A sheet of the turning core in an eight-pole motor. The finished core is 215 mm long and needs about 1.29 million sheets a year.

- Shaft seat: 52.06 mm, shrunk in; a 10 mm wide key stands up to radius 29.03 mm.
- Magnets: eight rows of flat blocks, 27 mm wide and 5 mm thick, 216 g a row, glued inside the core.
- Stator bore: 98 mm, with a 1 mm air gap.
- The stator's sheets come from the same grade and thickness of strip, in equal number.
- Peak torque 310 N m; top speed 2,000 rpm.
- Inertia should be low, and little magnet field may leak round the magnets' edges.

This sheet is 96 mm across, so it can be stamped from what becomes the stator's 98 mm bore. It costs almost no extra steel: M400-50A, 0.5 mm thick.

Each magnet pocket has 0.08 mm of glue room all round and a 1.2 mm step at each edge that centres the block. Beyond the steps the pocket runs on as an empty flux barrier. Only about 1.2 mm of steel is left at the rim, which saturates and limits leakage. It is strong enough: at 2,000 rpm a row and the iron over it pull with about 690 N, a mean of 1.3 MPa over two such bridges 215 mm long.

Eight 9 mm holes at radius 33 mm lower the inertia. They lie on the pole axes, where the flux parts to either side. The keyway ends at radius 29.3 mm, clear of the key's top, with rounded corners.

CAD program (CadQuery, mm):

```python
"""Rotor lamination."""

import math
import cadquery as cq

SHEET_T = 0.5
ROTOR_D, ROTOR_BORE, POLES = 96, 52, 8
MAGNET_W = 27
MAGNET_T = 5
MAGNET_R = 41.8
GLUE_GAP = 0.08
ROTOR_HOLE_D, ROTOR_HOLE_R = 9, 33
KEYWAY_DEPTH = 5
ROTOR_KEY = (10, 8, 110)


def mirrored(half):
    """A whole outline from its half on the positive side."""
    return [*half, *[(-a, *rest) for a, *rest in reversed(half) if a]]


def outline(corners):
    wire = cq.Wire.makePolygon([cq.Vector(*c[:2]) for c in corners], close=True)
    for radius in sorted({c[2] for c in corners if len(c) > 2}):
        spots = [c[:2] for c in corners if c[2:] == (radius,)]
        wire = wire.fillet2D(radius, [v for v in wire.Vertices() if any(math.dist(s, (v.X, v.Y)) < 1e-6 for s in spots)])
    return wire


POLE_ANGLES = [360 / POLES * (k + 0.5) for k in range(POLES)]


def magnet_pocket():
    """The pocket on +x: room for the magnet, a stop at each edge, and beyond it a flux barrier."""
    inner, outer, edge = MAGNET_R - MAGNET_T / 2 - GLUE_GAP, MAGNET_R + MAGNET_T / 2 + GLUE_GAP, MAGNET_W / 2 + GLUE_GAP
    half = [(inner, edge), (inner + 1.2, edge), (inner + 1.2, edge + 2, 0.6), (outer - 0.7, edge + 3.3, 0.6), (outer, edge + 1, 0.6)]
    return [(a, -b, *rest) for a, b, *rest in half] + half[::-1]


ROTOR_KEYWAY_R = ROTOR_BORE / 2 + ROTOR_KEY[1] - KEYWAY_DEPTH + 0.3
ROTOR_KEYWAY = mirrored([(ROTOR_KEY[0] / 2 + 0.01, ROTOR_BORE / 2 - 3), (ROTOR_KEY[0] / 2 + 0.01, ROTOR_KEYWAY_R, 0.4)])

keyway = cq.Workplane("XY").add(outline(ROTOR_KEYWAY)).toPending().extrude(SHEET_T)
pocket = cq.Workplane("XY").add(outline(magnet_pocket())).toPending().extrude(SHEET_T)

sheet = (
    cq.Workplane("XY")
    .circle(ROTOR_D / 2)
    .circle(ROTOR_BORE / 2)
    .polarArray(ROTOR_HOLE_R, POLE_ANGLES[0], 360, POLES)
    .circle(ROTOR_HOLE_D / 2)  # less inertia
    .extrude(SHEET_T)
    .cut(keyway)
)
for angle in POLE_ANGLES:
    sheet = sheet.cut(pocket.rotate((0, 0, 0), (0, 0, 1), angle))

result = sheet
```
